Two equal arms, one over the other, carry a mower's cutting deck; the lower is the same piece turned over. 40,000 a year, in wet clippings.

Datum: the front pin. The rear pin is 150 mm behind it. Both are 6 mm thick, in bushes of 8 mm with 1 mm flanges. The arm straddles a bracket 76 mm wide in front and the deck's cheeks, 76.6 wide, which reach 19 ahead of the rear pin. It swings ±15.5°.

A lifter raises the upper arm by two 5 mm pins, one each side, that travel straight up and down 60 mm behind the front pin. It must go in from below. Its screw, and two 11 mm posts of the body 18 either side, pass through the arm there.

The body's floor is 16 mm over the front pin (13 at the bracket) and ends 22 mm behind it. With the deck jammed, the lifter pushes with 400 N.

The arm is a channel bent from 1.9 mm steel: two legs 79 mm apart inside, joined by a web. One bent piece keeps both legs parallel without welding, and a progressive die suits 40,000 a year. Zinc protects it.

The web starts 33 mm behind the front pin, so it swings up behind the floor's edge, and ends at 120, short of the deck's cheeks. A window of 41 x 52 mm lets the lift screw and posts through.

The lifter's pins move straight while the arm turns, so they run in slots. Over the swing they shift only from 60 to 62.3 mm. Behind that range each slot opens downward, which lets the lifter in.

That opening leaves the lip under the slot free at its rear end, so the weak section reaches from there forward to the lifter's pin. With 400 N at 60 mm, the moment at the pin is 160 N x 90 mm = 14.4 Nm. Leg and web strip together see about 120 MPa, under the steel's 140 MPa minimum yield.

CAD program (FreeCAD, mm):

```python
"""Deck arm. x = 0 at the front pin, z = 0 on the web; the lower arm is the same, turned over."""

import math
import FreeCAD as App
import Part
from FreeCAD import Vector

SIDES = (-1, 1)  # left, right
ARM_LENGTH = 150
ARM_PIN_D = 6
ARM_T, ARM_HALF, ARM_EYE, ARM_RISE, ARM_WEB, ARM_WINDOW = 1.9, 41.4, 8, 12, (33, 120), (41, 82, 26)
LIFTER_PIN_D, ARM_SLOT = 5, (56.5, 73)  # the slot in the arm's legs, from its front pin


def oblong(x0, x1, y0, y1, radius=0):
    return [(x0, y0, radius), (x1, y0, radius), (x1, y1, radius), (x0, y1, radius)]


def outline(corners):
    """The lines and arcs round corners (point, radius)."""
    points = [c[0] for c in corners]
    arcs = []
    for k, (here, *rounding) in enumerate(corners):
        radius = rounding[0] if rounding else 0
        if not radius:
            arcs.append((here,))
            continue
        come = (here - points[k - 1]).normalize()
        go = (points[(k + 1) % len(points)] - here).normalize()
        turn = come.getAngle(go)
        back = radius * math.tan(turn / 2)
        middle = here + (go - come).normalize() * (radius * (1 / math.cos(turn / 2) - 1))
        arcs.append((here - come * back, middle, here + go * back))
    edges = []
    for arc, following in zip(arcs, arcs[1:] + arcs[:1]):
        if len(arc) == 3:
            edges.append(Part.Arc(*arc).toShape())
        edges.append(Part.LineSegment(arc[-1], following[0]).toShape())
    return Part.Wire(edges)


def prism(corners, z0, z1):
    """The outline (x, y, corner radius) drawn from z0 to z1."""
    wire = outline([(Vector(x, y, z0), *r) for x, y, *r in corners])
    return Part.Face(wire).extrude(Vector(0, 0, z1 - z0))


def across(profile, y0, y1):
    """The side profile (x, z, corner radius) drawn from y0 to y1."""
    wire = outline([(Vector(x, y0, z), *r) for x, z, *r in profile])
    return Part.Face(wire).extrude(Vector(0, y1 - y0, 0))


def along(profile, x0, x1):
    """The front profile (y, z, corner radius) drawn from x0 to x1."""
    wire = outline([(Vector(x0, y, z), *r) for y, z, *r in profile])
    return Part.Face(wire).extrude(Vector(x1 - x0, 0, 0))


def channel(half, width, t, leg, holes):
    """A bent U: the web's outer face on z = 0, the legs down at y = +-half. leg: its outline (x, z) under the bend; holes: (x, z, diameter)."""
    u = along([(half, -2 * t - 1), (half, 0, 2 * t), (-half, 0, 2 * t), (-half, -2 * t - 1), (t - half, -2 * t - 1), (t - half, -t, t), (half - t, -t, t), (half - t, -2 * t - 1)], *width)
    legs = [across([(width[0], -2 * t - 1), *leg, (width[1], -2 * t - 1)], k * half, k * (half - t)) for k in SIDES]
    u = u.multiFuse(legs).removeSplitter()
    return u.cut([Part.makeCylinder(d / 2, 2 * half, Vector(x, -half, z), Vector(0, 1, 0)) for x, z, d in holes])


def arm_leg():
    """With a slot for the lifter's pin, which enters it at the far end."""
    pin, end, (near, far), half = -ARM_RISE - ARM_T, ARM_EYE + 0.5, ARM_SLOT, LIFTER_PIN_D / 2 + 0.1
    top, low = pin + ARM_EYE, pin - ARM_EYE
    slot = [(far - 2 * half - 0.2, low, 1), (far - 2 * half - 0.2, pin - half, 1), (near, pin - half, 2.4), (near, pin + half, 2.4), (far, pin + half, 2.4), (far, low, 1)]
    return ([(ARM_WEB[0], top, 1), (-end, top, 7.5), (-end, low, 7.5), *slot, (ARM_LENGTH + end, low, 7.5), (ARM_LENGTH + end, top, 7.5), (ARM_WEB[1], top, 1)],
            [(x, pin, ARM_PIN_D + 2) for x in (0, ARM_LENGTH)])


x0, x1, half = ARM_WINDOW
arm = channel(ARM_HALF, ARM_WEB, ARM_T, *arm_leg())
arm = arm.cut(prism(oblong(x0, x1, -half, half, 5), -ARM_T, 0))

result = arm.removeSplitter()
Part.show(result)
```
